Four pillars carry the payload rail of a wall-climbing robot, each standing on a 3 mm floor plate and reaching to the underside of a rail post 86 mm above the plate; plate and post each have a 5.5 mm hole on the pillar's axis, and the robot's cover passes round the pillar through a 13 mm hole between 82 and 84 mm up. The payload pulls with 60 N in any direction at 135 mm above the plate, and one pillar may have to take it alone. The pillar stands in a closed, dry bay, must add little mass, and is needed 200 times a year.

The length is given, so the choices are the diameter and the ends. Round 12 mm bar of 6061-T6 passes the 13 mm hole with 0.5 mm all round and needs no turning on its outside: the lathe only faces, chamfers and taps the ends.

The foot is the worst section. 60 N at 135 mm is 8.1 N m; on a 12 mm section with a 5 mm hole (165 mm³) that gives 49 MPa, far below the alloy's yield of some 270 MPa.

Both ends have an M5 thread 12 mm deep, to suit the 5.5 mm holes, with the core drilled to 14.4 mm so that the tap has room. The two ends are alike, so the pillar cannot be fitted upside down. Chamfers of 0.5 mm keep burrs off the seating faces. In the dry bay the metal can stay bare.

The model, in FreeCAD:

```python
"""Rail pillar."""

import FreeCAD as App
import Part
from FreeCAD import Vector

FLOOR_Z = 17
FLOOR_T = 3
FLOOR_TOP = FLOOR_Z + FLOOR_T
POST_Z = 106
PILLAR_D = 12
PITCH = {2: 0.4, 2.5: 0.45, 3: 0.5, 4: 0.7, 5: 0.8, 6: 1, 8: 1.25}
PILLAR_THREAD = 12
UP = Vector(0, 0, 1)
DOWN = Vector(0, 0, -1)


def drill(shape, point, way, d, depth):
    return shape.cut(Part.makeCylinder(d / 2, depth, point, way))


def core_depth(d, depth):
    return depth + 3 * PITCH[d]


def tap(shape, point, way, d, depth):
    """Blind thread, and the core hole under it."""
    shape = drill(shape, point, way, d, depth)
    return drill(shape, point, way, d - PITCH[d], core_depth(d, depth))


def spun(profile):
    """A profile (r, z) revolved about z."""
    points = [Vector(r, 0, z) for r, z in profile]
    face = Part.Face(Part.makePolygon(points + points[:1]))
    return face.revolve(Vector(0, 0, 0), UP, 360)


def pillar_skin():
    r, top = PILLAR_D / 2, POST_Z - FLOOR_TOP
    return [(r - 0.5, 0), (r, 0.5), (r, top - 0.5), (r - 0.5, top)]


top = POST_Z - FLOOR_TOP
pillar = spun([(0, 0), *pillar_skin(), (0, top)])
pillar = tap(pillar, Vector(0, 0, 0), UP, 5, PILLAR_THREAD)
pillar = tap(pillar, Vector(0, 0, top), DOWN, 5, PILLAR_THREAD)

result = pillar
Part.show(result)
```
